Design the hub of a truck's load wheel, 800 a year. All lengths start at the tyre's inner side face.

- Tyre: press-on, 192 mm wide, steel band of 279.49 mm bore, needing 0.6 mm interference. It carries up to 60 kN at its middle.
- Bearings: two taper roller bearings 30214 (70 x 125 x 26.25), whose inner rings have their outer ends at 55.75 and 154.25 on the fixed axle. Nut and axle end at 172.
- Seal: 100 x 125 x 12, on the inner side.
- Brake: a fixed unit 236 mm in diameter reaches in to 46, with screw heads to 54 inside diameter 235. Its outer ring has a 176 mm bore. The disc lies at 31 to 39 and must be driven by three 8 mm pins on a 143 mm circle, with 250 N m.
- A 3 mm cap closes the outer end with three M6 screws.

Floors are dry and indoors.

Turned from solid, this would start as 90 kg of bar. At 800 a year I sand-cast it in ductile iron with a cored bore, and turn it from both sides.

A rim and a boss are joined by one 24 mm web, from 84 to 108 mm, right under the tyre's middle. The hollows on both sides have 3° draft. The inner one also houses the brake. The boss starts at 42 mm, behind the disc, and is about 166 mm across there, so it passes inside the brake's 176 mm ring.

The bore is 124.97 mm for the bearings' outer rings, with shoulders at 82 and 128 mm. The inner seat is long enough for the seal too. The tyre's seat is 280.09 mm.

The boss wall takes the three 7.98 mm pin holes at one end and three M6 threads at the other, both on the 143 mm circle. Each pin drives with 250 / 0.0715 / 3 = 1.2 kN. The hub ends at 186 mm, past the axle's nut.

The model, in build123d:

```python
"""Wheel hub."""

import math
from build123d import *

UP = (0, 0, 1)
DOWN = (0, 0, -1)
RIGHT = (1, 0, 0)
CUP_GRIP = 0.03
GROOVE_MOST = 9.7  # a longer step of a turned piece is no groove
HUB_D = 280
WHEEL_BEARING = (70, 125, 26.25, 24, 21)  # 30214: bore, outside, width, inner and outer ring
HUB_FACE, HUB_SHOULDERS, HUB_END, HUB_SCREWS = 42, (82, 128), 186, (3, 143)
BRAKE_PIN = (8, 30)


def outline(*corners):
    """A sketch with straight sides; a corner's third number is its radius."""
    with BuildSketch() as sketch:
        Polygon(*[c[:2] for c in corners], align=None)
        for corner in corners:
            if len(corner) > 2:
                fillet(sketch.vertices().sort_by_distance((*corner[:2], 0))[0], corner[2])
    return sketch.sketch


def stepped(start, steps, edge, way):
    """Corners (diameter, z) of a turned outside (way 1) or bore (way -1); its ends and lead-ins are chamfered."""
    corners, z = [], start
    for k, (d, length) in enumerate(steps):
        free = [not 0 <= j < len(steps) or way * (d - steps[j][0]) > 2.5 * edge and steps[j][1] > GROOVE_MOST for j in (k - 1, k + 1)]
        a, b = (edge * (f and d > 0 and length > 2.5 * edge) for f in free)
        corners += [(d - 2 * way * a, z), (d, z + a), (d, z + length - b), (d - 2 * way * b, z + length)]
        z += length
    return list(dict.fromkeys(corners))


def turned(start, outside, inside=(), edge=1):
    """Half the section of a round piece: steps (diameter, length) of its outside and its bore, from z = start."""
    bore = stepped(start, inside or [(0, sum(length for _, length in outside))], edge, -1)
    return Plane.XZ * outline(*[(d / 2, z) for d, z in stepped(start, outside, edge, 1) + bore[::-1]])


def circle_of(count, diameter, start=0):
    return [(diameter / 2 * math.cos(a := math.radians(start + 360 * k / count)), diameter / 2 * math.sin(a)) for k in range(count)]


def at(x, y, z, way=UP):
    """The place whose own z points that way."""
    return Location(Plane((x, y, z), x_dir=Vector(UP).cross(Vector(way)) if way[0] else RIGHT, z_dir=way))


def bore(d, depth, *places):
    """Holes of that depth; each place's z points out of the piece."""
    with Locations(*places):
        Cylinder(d / 2, depth, align=(Align.CENTER, Align.CENTER, Align.MAX), mode=Mode.SUBTRACT)


TYRE_SEAT = HUB_D + 0.09  # 0.6 more than the 279.49 bore of the tyre's band
HUB_BORE = [(WHEEL_BEARING[1] - CUP_GRIP, HUB_SHOULDERS[0] - HUB_FACE), (112, HUB_SHOULDERS[1] - HUB_SHOULDERS[0]), (WHEEL_BEARING[1] - CUP_GRIP, HUB_END - HUB_SHOULDERS[1])]
HUB_WEB, HUB_RIM, HUB_BOSS, HUB_DRAFT = (84, 108), 246, 158, 3


def hub_hollows():
    """The two cast hollows between rim and boss, in section."""
    lean = 120 * math.tan(math.radians(HUB_DRAFT))
    return [Plane.XZ * outline((HUB_BOSS / 2 + lean, z, 10), (HUB_RIM / 2 - lean + 5, z, 10), (HUB_RIM / 2 + 5, z + s * 120), (HUB_BOSS / 2, z + s * 120)) for z, s in zip(HUB_WEB, (-1, 1))]


with BuildPart() as hub:
    revolve(turned(0, [(TYRE_SEAT, HUB_END)]), Axis.Z)
    for hollow in hub_hollows():
        revolve(hollow, Axis.Z, mode=Mode.SUBTRACT)
    bore(200, HUB_FACE, at(0, 0, 0, DOWN))
    revolve(Plane.XZ * outline((0, HUB_FACE), *[(d / 2, z) for d, z in stepped(HUB_FACE, HUB_BORE, 1, -1)], (0, HUB_END)), Axis.Z, mode=Mode.SUBTRACT)
    bore(6, 16, *[at(u, v, HUB_END) for u, v in circle_of(*HUB_SCREWS)])
    bore(BRAKE_PIN[0] - 0.02, 20, *[at(u, v, HUB_FACE, DOWN) for u, v in circle_of(*HUB_SCREWS)])  # for the pins that drive the brake's disc

result = hub.part
```
